A type label has to stay readable on the side of a pneumatic gripper through its working life, at -5 to 70 °C with oil and grease about. The body is anodised aluminium, round, 106 mm in diameter. The free field lies between two upright switch slots, 40° apart and 5.4 mm wide at the mouth, and runs from the mounting face up to a screw recess 58 mm above it. Switches must still slide into both slots. We need 600 a year.

The field is about 31 mm wide along the curve and 58 mm high. A strip 11 mm wide and 40 mm high fits upright midway between the slots, with about 10 mm to each, so switches and their cables do not catch its edges.

It is polyester film, which resists oil and grease, laser-cut and self-adhesive. At 0.1 mm thick it bends round the 53 mm radius with a strain of only 0.05 / 53, or 0.1%, so it has little tendency to lift. It also adds next to nothing to the body's diameter. No holes or rivets are needed in the cylinder's wall.

CAD program (build123d, mm):

```python
"""Label. Blank type label, curved as it lies on the body. Origin: on the body's axis, level with its lower edge."""

import math
from build123d import *

BODY_D = 106
LABEL_W = 11
LABEL_H = 40
LABEL_T = 0.1

arc = math.degrees(LABEL_W / (BODY_D / 2))
with BuildPart() as label:
    with BuildSketch(Plane.XZ.rotated((0, 0, -arc / 2))):
        with Locations((BODY_D / 2, 0)):
            Rectangle(LABEL_T, LABEL_H, align=Align.MIN)
    revolve(axis=Axis.Z, revolution_arc=arc)

result = label.part
```
